An interface board hangs on the cable below a powered hand exoskeleton. This part is the open half of its housing. A lid closes it.

Datum: the middle of the housing, seen from the open side; x right, y up.

- The board is 40 × 42 × 1 mm, with holes for 2.2 × 6.5 mm tapping screws at (16, 17) and (−16, −17). Its plugs rise 8 mm above it and must stay under the joint with the lid. Their sockets lie along y = 16 and y = −16, with pins that come out under the board.
- The lid is 46 × 60 mm with 3 mm corners. It has four of the same screws at (±18.5, ±25.5), which reach 4.5 mm in.
- An 8 mm cable leaves at the top at x −5, and a 4.5 mm cable at the bottom at x 9. Both lie in the plane of the joint.
- Their rubber bushes, 10 and 6.5 mm across, are to be squeezed 0.2 mm a side in a 1 mm wall.
- A 30 N snag on either cable must not reach the plugs.
- 10 a year.

The snag decides the inside. Each cable is tied to a lug that rises from the floor to the cable, with a tunnel for the tie under a 1.6 mm bridge. At the foot of the slimmer lug, 30 N gives about 30 × 15.5 / 24.6 = 19 MPa.

The lugs also set the floor's thickness, 3 mm. On a strip 10 mm wide a lug's 30 × 15.5 = 465 N·mm gives 465 × 6 / (10 × 3²) = 31 MPa, where sintered PA12 breaks at about 48 MPa. With a floor as thin as the walls, 1 mm, the lever would be 17.5 mm, and the same strip would have 525 × 6 / (10 × 1²) = 315 MPa. The 3 mm floor leaves 4.4 mm under the board for the sockets' pins.

The tray is sintered in PA12 with 1 mm walls. It is 18.5 mm deep: the board sits at 7.4 mm, and its plugs end at 16.4 mm. The 7.4 mm comes from the board's screws, which go 5.5 mm into their pillars and the floor under them. Two thin rests support the board's sides away from those screws.

The lid's screw pillars hang from the rim and are only 6 mm long, which keeps the floor clear. Half-round seats of 9.6 and 6.1 mm in the rim squeeze the bushes. The outer edge of the floor is rounded at 1.2 mm.

The model, in build123d:

```python
"""Cable box."""

from build123d import *

Y = Vector(0, 1, 0)
Z = Vector(0, 0, 1)
SUBTRACT = Mode.SUBTRACT
PLAY = 0.2  # a side, in printed pockets
LEAD_IN = 0.3
PILOT = 1.7
TIE_W = 2.5
TIE_T = 1
TIE_BRIDGE = 1.6
BOX_W = 46
BOX_H = 60
BOX_DEEP = 18.5
BOX_R = 3
BOX_SCREWS = [(x * 18.5, y * 25.5) for x in (-1, 1) for y in (-1, 1)]
BRAID_D = 8
BRAID_X = -5
LEAD_D = 4.5
LEAD_X = 9
GROMMET_WALL = 1
GROMMET_SQUEEZE = 0.2
BOX_TIE_Y = 24.5
INTERFACE_Z = 7.4
INTERFACE_HOLES = [(16, 17), (-16, -17)]
INTERFACE_RESTS, BOX_WALL = [(-17, 8), (17, -8)], 1  # the rests stand clear of the sockets' pins
BOX_FLOOR = 3  # takes the bending from the lugs when a cable is snagged


def span(x, y, z):
    """A block between two values on each axis."""
    return Solid.make_box(*(abs(b - a) for a, b in (x, y, z)), Plane((min(x), min(y), min(z))))


def bore(at, way, diameter, depth):
    """A round hole's room, from a point along a direction."""
    return Solid.make_cylinder(diameter / 2, depth, Plane(at, z_dir=way))


def lead_in(at, way, diameter, size=LEAD_IN):
    """The room of a hole's chamfer or countersink."""
    return Solid.make_cone(diameter / 2 + size, diameter / 2, size, Plane(at, z_dir=way))


def socket(at, way, diameter, depth, size=LEAD_IN):
    """A hole with its lead-in."""
    return bore(at, way, diameter, depth) + lead_in(at, way, diameter, size)


def lug_width(cable):
    return min(cable - 0.4, 6)


def tie_lug(cable, height, more=0):
    """Stands under a cable that runs along x; the tie passes under its bridge. It is longer by more for a second tie."""
    half, top, room = lug_width(cable) / 2, -cable / 2, (TIE_W + more) / 2 + PLAY
    tunnel = span((-room, room), (-half, half), (top - TIE_BRIDGE - TIE_T - 0.6, top - TIE_BRIDGE))
    return span((-3 - more / 2, 3 + more / 2), (-half, half), (top - height, top)) - tunnel


GROMMETS = [(BRAID_X, 1, BRAID_D), (LEAD_X, -1, LEAD_D)]
BOX_TIES = [(Location(Plane((x, end * BOX_TIE_Y, BOX_DEEP), x_dir=Y, z_dir=Z)), diameter) for x, end, diameter in GROMMETS]


def box_half(depth, side, floor=BOX_WALL):
    """A tray on z = 0 with corner pillars, and half of each grommet's seat in its rim."""
    with BuildPart() as half:
        with BuildSketch():
            RectangleRounded(BOX_W, BOX_H, BOX_R)
        extrude(amount=depth)
        fillet(half.edges().group_by(Axis.Z)[0], 1.2)
        with BuildSketch(Plane.XY.offset(floor)):
            RectangleRounded(BOX_W - 2 * BOX_WALL, BOX_H - 2 * BOX_WALL, BOX_R - BOX_WALL)
            with Locations(*[(x + (x > 0) - 0.5, y + (y > 0) - 0.5) for x, y in BOX_SCREWS]):
                RectangleRounded(7, 7, 2, mode=SUBTRACT)
        extrude(amount=depth, mode=SUBTRACT)
        for x, end, diameter in GROMMETS:
            add(bore((side * x, end * BOX_H / 2, depth), -Y * end, diameter + 2 * (GROMMET_WALL - GROMMET_SQUEEZE), BOX_WALL), mode=SUBTRACT)
    return half.part


with BuildPart() as box:
    add(box_half(BOX_DEEP, 1, BOX_FLOOR))
    with BuildSketch(Plane.XY.offset(BOX_FLOOR)):  # the pillars hang from the rim
        RectangleRounded(BOX_W - 2 * BOX_WALL, BOX_H - 2 * BOX_WALL, BOX_R - BOX_WALL)
    extrude(amount=BOX_DEEP - BOX_FLOOR - 6, mode=SUBTRACT)
    for x, y in BOX_SCREWS:
        add(socket((x, y, BOX_DEEP), -Z, PILOT, 6), mode=SUBTRACT)
    for x, y in INTERFACE_HOLES:
        add(bore((x, y, BOX_FLOOR), Z, 5.5, INTERFACE_Z - BOX_FLOOR))
        add(bore((x, y, INTERFACE_Z), -Z, PILOT, 6.1), mode=SUBTRACT)
    for x, y in INTERFACE_RESTS:
        add(bore((x, y, BOX_FLOOR), Z, 3, INTERFACE_Z - BOX_FLOOR))
    for frame, cable in BOX_TIES:
        add(frame * tie_lug(cable, BOX_DEEP - cable / 2 - BOX_FLOOR))

result = box.part
```
